When the sliding mast runs too high, a rubber buffer on it must meet a fixed stop above. Your part carries that buffer on the outer face of the moving aluminium column, whose wall is 12 mm thick there.

The buffer is 25 mm in diameter, has an M6 stud 12 long and points up. Its axis lies 17 mm off the column's face. The fixed column's wall is 33 mm from that face, and a guide shoe begins 25.5 mm to one side of the buffer's axis.

If the motor stalls at its peak against both stops, each buffer pushes down with 4.3 kN. Make 600 a year.

A plain block does this job: S235 flat bar 40 × 30, milled to 36 × 28, sawn to 70 long and drilled. At 28 deep it stays 5 mm off the fixed wall, and half its width, 18, leaves 7.5 to the shoe.

Two M10 countersunk screws go through it into the 12 mm wall. Their heads lie flush, since nothing may stand out toward the fixed column. They sit 29 and 55 below the top, so the upper one passes under the blind M6 hole for the buffer's stud.

The push acts 17 mm off the face, a moment of 4,300 × 0.017 = 73 N m. The block tips about its lower edge, 41 below the upper screw, which then pulls with 73 / 0.041 = 1.8 kN at most. In shear each screw takes about 2.2 kN. Steel rather than aluminium keeps the M6 thread sound under repeated knocks.

The model, in CadQuery:

```python
"""Buffer lug. z points up; the moving column's face lies at y = 381, the buffer's axis at x = 220, y = 398, and the block's top at z = 638.4."""

import math
import cadquery as cq

FLOOR_Z = (25, 50)
STOP_PLATE_Z = (4270, 4346)
STOP_RIDGE_X = (202, 238)
RACK_MODULE = 2
BELT_PITCH = 8
PINION_R = RACK_MODULE * 29 / 2
BELT_R = 26 * BELT_PITCH / (2 * math.pi)
CASCADE = BELT_R / PINION_R
PICK_LOW = 285
PICK_HIGH = 7820
OVERTRAVEL = (8, 20)
HEAD_Z = 7720
DECK_Z = 77
MAST_UP = (PICK_HIGH + OVERTRAVEL[1] - HEAD_Z - DECK_Z) / (1 + CASCADE)
MAST_DOWN = (HEAD_Z + DECK_Z - PICK_LOW + OVERTRAVEL[0]) / (1 + CASCADE)
BUFFER_SIZE = (40, 30)
TOP_BUFFER_Y = 398
TOP_BUFFER_SIZE = (25, 20)
INNER_Z = FLOOR_Z[1] + BUFFER_SIZE[1] + MAST_DOWN
INNER_Y = (337, 381)
LUG_SIZE = (STOP_RIDGE_X[1] - STOP_RIDGE_X[0], 28, 70)
LUG_TOP = STOP_PLATE_Z[0] - TOP_BUFFER_SIZE[1] - MAST_UP - INNER_Z
PITCH = {6: 1}
TAP_DRILL = {6: 5}
CLEARANCE = {10: 11}

LUG_SCREW_D = 10
STUD_D, STUD_LENGTH = 6, 12
MID_X = sum(STOP_RIDGE_X) / 2


def tap_blind(d, length, origin):
    """A threaded blind hole, down from the origin, that ends in the drill's point."""
    thread = math.ceil(length + 2 * PITCH[d])
    depth = thread + math.ceil(3 * PITCH[d])
    drill = TAP_DRILL[d]
    return (
        cq.Workplane("XZ", origin=origin)
        .polyline([
            (0, 0),
            (d / 2, 0),
            (d / 2, -thread),
            (drill / 2, -thread),
            (drill / 2, -depth),
            (0, -depth - 0.3 * drill),
        ])
        .close()
        .revolve(360, (0, 0), (0, 1))
    )


block = cq.Workplane("XY", origin=(STOP_RIDGE_X[0], INNER_Y[1], LUG_TOP - LUG_SIZE[2])).box(*LUG_SIZE, centered=False)

# Clearance holes for the countersunk lug screws, whose heads look north
lug = (
    block.copyWorkplane(cq.Workplane("ZX", origin=(MID_X, INNER_Y[1] + LUG_SIZE[1], LUG_TOP)))
    .pushPoints([(-z, 0) for z in (29, 55)])
    .cskHole(CLEARANCE[LUG_SCREW_D], 2 * 1.12 * LUG_SCREW_D, 90)
)

# The top buffer's stud
result = lug.cut(tap_blind(STUD_D, STUD_LENGTH, (MID_X, TOP_BUFFER_Y, LUG_TOP)))
```
